In the thumb of a prosthetic hand, a steel crank on the knuckle has to turn the first thumb segment, and this link joins the two. Taking the crank's eye as datum, the crank is 1.5 mm thick, on the mid-plane, with an eye 4.8 mm across and a 2.05 mm bore; 12 mm from it, and parallel, a 2 mm pin is held fast in the segment's cheeks, which stand 14.2 mm apart. A knock on the thumb pulls the link with 130 N, sweat can reach it under the glove, and 30 are needed a year.

The link has to grip a thin crank in the middle at one end and reach across to two cheeks at the other. That makes it an H seen from the front: two arms with a bridge between them. I sinter it in PA12, which suits 30 a year and does not mind sweat.

It is 12 mm wide, 1.1 mm clear of each cheek. The slot round the crank is 2.2 mm, so the crank has 0.35 mm each side, and the bridge starts 4 mm from the pin, beyond the eye's 2.4 mm radius. The crank's pin is fast in both arms. The upper pin runs in two bronze bushes, 3 mm across and 2 long. Behind the lead-in, 1.7 mm of each bears on the plastic: 130 N is 13 MPa. The arms are 5 mm thick with round ends. Beside the bushes, the weakest section, about 23 mm² remains: 6 MPa.

CAD program (CadQuery, mm):

```python
"""Thumb drive link."""

import cadquery as cq

PIN_D = 2
PIN_FREE = 2.4
PIVOT_BUSH_D = 3
PIVOT_BUSH_L = 2
PIVOT_BUSH_SEAT = 2.95
REAM_STOCK = 0.02  # sintered holes come out 0.1 to 0.3 small, and those that fit are reamed; drawn this much under size
LEAD_IN = 0.3
THUMB_H_LENGTH, THUMB_H_WIDTH, THUMB_H_BRIDGE = 12, 12, (4, 8)
H_T, H_SLOT = 5, 2.2
H_RELIEF = 1.5  # bevel off the lower back of the bridge; the fingers' links need it, this one only shares their shape


def pin_seat(body, point, width):
    """A hole in which a pin is fast."""
    for side in ("<X", ">X"):
        body = (
            body.faces(side).workplane(origin=(0, *point))
            .cskHole(PIN_D - REAM_STOCK, PIN_D + 2 * LEAD_IN, 90, depth=width / 2)
        )
    return body


def bush_seats(body, point):
    """A free hole for a pin, with a seat for a bush at each end."""
    for side in ("<X", ">X"):
        body = (
            body.faces(side).workplane(origin=(0, *point))
            .cskHole(PIVOT_BUSH_SEAT - REAM_STOCK, PIVOT_BUSH_D + 2 * LEAD_IN, 90, depth=PIVOT_BUSH_L)
        )
    return body.faces(">X").workplane(origin=(0, *point)).hole(PIN_FREE)


link = (
    cq.Workplane("YZ")
    .center(0, THUMB_H_LENGTH / 2)
    .slot2D(THUMB_H_LENGTH + H_T, H_T, 90)
    .extrude(THUMB_H_WIDTH / 2, both=True)
)

lower_slot = (
    cq.Workplane("YZ")
    .polyline([
        (-H_T, -H_T),
        (H_T, -H_T),
        (H_T / 2, THUMB_H_BRIDGE[0] + H_RELIEF),
        (0, THUMB_H_BRIDGE[0]),
        (-H_T, THUMB_H_BRIDGE[0]),
    ])
    .close()
    .extrude(H_SLOT / 2, both=True)
)
upper_slot = (
    cq.Workplane("YZ")
    .moveTo(-H_T, THUMB_H_BRIDGE[1])
    .rect(2 * H_T, THUMB_H_LENGTH + H_T - THUMB_H_BRIDGE[1], centered=False)
    .extrude(H_SLOT / 2, both=True)
)
link = link.cut(lower_slot).cut(upper_slot)

link = bush_seats(link, (0, THUMB_H_LENGTH))
link = pin_seat(link, (0, 0), THUMB_H_WIDTH)

result = link
```
